This shaft turns a worker's pull into ram force in a one-ton hand press. Take x along it from the rack's middle.

- Rack: module 2.5, 20°, 25 mm wide, tooth tips 12.5 mm from the shaft axis, 9.8 kN.
- Iron housing: bore 35 mm from x −56 to +15, then 22 mm from +19 to +46. The shaft goes in from −x. End faces at −56 and +46 locate it, with about 0.8 mm of float in all.
- Lever: a 14 mm bar that slides across the axis at x −73, clamped by an M8 stud from the shaft's end. It brings 162 N·m.
- Handwheel: hub bore 18 mm, 21 mm long, inner face at x +46.4, key 6 × 6 × 16, M6 end screw.

Slow, oiled by hand, dusty. We build 4,000 a year.

The rack's position leaves few choices of pinion. Twelve unshifted teeth would fit but be undercut. Eleven with a shift of 0.5 fit the same rack without undercut and give more leverage. The tips are cut to 34 mm diameter, which leaves a 1.2 mm land and passes the 35 mm bore.

The teeth are cut in the shaft, because a keyed pinion would have almost no metal under its roots. They are 28 mm long, so they cover the rack with some float. The material is heat-treated 42CrMo4 bar, turned and hobbed, with hardened teeth and ground journals.

Beside the teeth a 23 mm neck lets the hob run out; 162 N·m twists it to 68 MPa. Narrow grooves beside the journals clear the grinding wheel.

The lever end is 42 mm thick, which leaves about 14 mm of steel each side of the 14.25 mm cross hole, and its shoulder takes thrust. The wheel seat is 0.5 mm shorter than the hub, so the end screw clamps the hub against the journal's shoulder. That shoulder stands 0.4 mm out of the housing, which therefore isn't clamped.

CAD program (CadQuery, mm):

```python
"""Pinion shaft. The brief's x, which the names in _X give, is z here, with the same zero and direction; x here runs along the lever."""

from math import acos, cos, pi, radians, sin, tan
import cadquery as cq

M6 = 6
M6_DRILL = 5
M8 = 8
WHEEL_BOSS_X = 46
LEVER_BOSS_X = -56
MODULE, PRESSURE_ANGLE = 2.5, 20
TEETH, SHIFT, BACKLASH, FACE_W = 11, 0.5, 0.2, 28  # a small pinion for leverage, shifted so that it has no undercut
TIP_R = 17  # shortened to leave a broad land on the hardened teeth
PITCH, PITCH_R, ROOT_FILLET = pi * MODULE, MODULE * TEETH / 2, 0.38 * MODULE
ROOT_R = PITCH_R - (1.25 - SHIFT) * MODULE
PLAY, END_FLOAT, BREAK, CHAMFER = 0.05, 0.4, 0.5, 1
BIG_BORE, SMALL_BORE, HUB_BORE = 35, 22, 18
BIG_D, SMALL_D, WHEEL_SEAT_D = BIG_BORE - PLAY, SMALL_BORE - PLAY, HUB_BORE - 0.04
COLLAR_D, COLLAR_X = 42, LEVER_BOSS_X - END_FLOAT
NECK_D, NECK_X, NECK_R = 23, -35, 2  # room for the hob to run out
BIG_GROOVE_D, SMALL_GROOVE_D, GROOVE_W = 34, 21, 3  # room for the grinding wheel
LEVER_X, SHAFT_END_X, CROSS_D, CROSS_SINK_D = -73, -89, 14.25, 18.5
CENTRE_D = 8  # for the tailstock
KEY_W = 6
KEY_L = 16
KEYSEAT = 3.5
END_TAP = 16
END_DRILL = 20
HUB_X = WHEEL_BOSS_X + END_FLOAT
HUB_L = 21
WHEEL_SEAT_END = HUB_X + HUB_L - BREAK
KEY_X = (HUB_X + WHEEL_SEAT_END) / 2


def tooth_gap():
    """The room between two involute teeth with profile shift; it opens along x."""
    angle = radians(PRESSURE_ANGLE)
    base_r = PITCH_R * cos(angle)
    half = (PITCH / 2 - 2 * SHIFT * MODULE * tan(angle) + BACKLASH) / (2 * PITCH_R) - tan(angle) + angle
    radii = [base_r + (TIP_R + BREAK - base_r) * (k / 6) ** 1.5 for k in range(7)]
    turns = [half + tan(acos(base_r / r)) - acos(base_r / r) for r in radii]
    left = [(r * cos(a), r * sin(a)) for r, a in zip(radii, turns)]
    right = [(x, -y) for x, y in reversed(left)]
    return (
        cq.Workplane("XY")
        .moveTo(ROOT_R, -ROOT_R * half)
        .lineTo(ROOT_R, ROOT_R * half)
        .lineTo(*left[0])
        .spline(left[1:], includeCurrent=True)
        .lineTo(TIP_R + MODULE, 0)
        .lineTo(*right[0])
        .spline(right[1:], includeCurrent=True)
        .close()
        .extrude(FACE_W / 2 + 2 * NECK_R, both=True)
        .edges("|Z")
        .edges("<X")
        .fillet(ROOT_FILLET)
    )


shaft = (
    cq.Workplane("XZ")
    .moveTo(0, SHAFT_END_X)
    .lineTo(COLLAR_D / 2 - CHAMFER, SHAFT_END_X)
    .line(CHAMFER, CHAMFER)
    .lineTo(COLLAR_D / 2, COLLAR_X - BREAK)
    .line(-BREAK, BREAK)
    .lineTo(BIG_GROOVE_D / 2, COLLAR_X)
    .line(0, GROOVE_W)
    .lineTo(BIG_D / 2, COLLAR_X + GROOVE_W)
    .lineTo(BIG_D / 2, NECK_X - CHAMFER)
    .line(-CHAMFER, CHAMFER)
    .lineTo(NECK_D / 2 + NECK_R, NECK_X)
    .tangentArcPoint((-NECK_R, NECK_R))
    .lineTo(NECK_D / 2, -FACE_W / 2 - NECK_R)
    .tangentArcPoint((NECK_R, NECK_R))
    .lineTo(TIP_R - CHAMFER, -FACE_W / 2)
    .line(CHAMFER, CHAMFER)
    .lineTo(TIP_R, FACE_W / 2 - CHAMFER)
    .line(-CHAMFER, CHAMFER)
    .lineTo(SMALL_GROOVE_D / 2, FACE_W / 2)
    .line(0, GROOVE_W)
    .lineTo(SMALL_D / 2, FACE_W / 2 + GROOVE_W)
    .lineTo(SMALL_D / 2, HUB_X - BREAK)
    .line(-BREAK, BREAK)
    .lineTo(WHEEL_SEAT_D / 2, HUB_X)
    .lineTo(WHEEL_SEAT_D / 2, WHEEL_SEAT_END - CHAMFER)
    .line(-CHAMFER, CHAMFER)
    .lineTo(0, WHEEL_SEAT_END)
    .close()
    .revolve(360, (0, 0, 0), (0, 1, 0))
)

gap = tooth_gap()
for k in range(TEETH):
    shaft = shaft.cut(gap.rotate((0, 0, 0), (0, 0, 1), (k + 0.5) * 360 / TEETH))

for plane, way in (("YZ", 1), ("ZY", -1)):
    side = cq.Workplane(plane, origin=(way * COLLAR_D / 2, 0, LEVER_X))
    shaft = shaft.copyWorkplane(side).cskHole(CROSS_D, CROSS_SINK_D, 90, COLLAR_D / 2)  # for the lever

lever_end = cq.Workplane("XY", origin=(0, 0, SHAFT_END_X))
shaft = shaft.copyWorkplane(lever_end).circle(M8 / 2).cutBlind(LEVER_X - SHAFT_END_X)  # for the lock knob

wheel_end = cq.Workplane("XY", origin=(0, 0, WHEEL_SEAT_END))
shaft = shaft.copyWorkplane(wheel_end).cboreHole(M6_DRILL, M6, END_TAP, END_DRILL)  # for the wheel screw
shaft = shaft.copyWorkplane(wheel_end).cskHole(M6_DRILL, CENTRE_D, 60, END_TAP)

key_floor = cq.Workplane("YZ", origin=(HUB_BORE / 2 - KEYSEAT, 0, KEY_X))
shaft = shaft.copyWorkplane(key_floor).slot2D(KEY_L, KEY_W, 90).cutBlind(KEY_W)

result = shaft
```
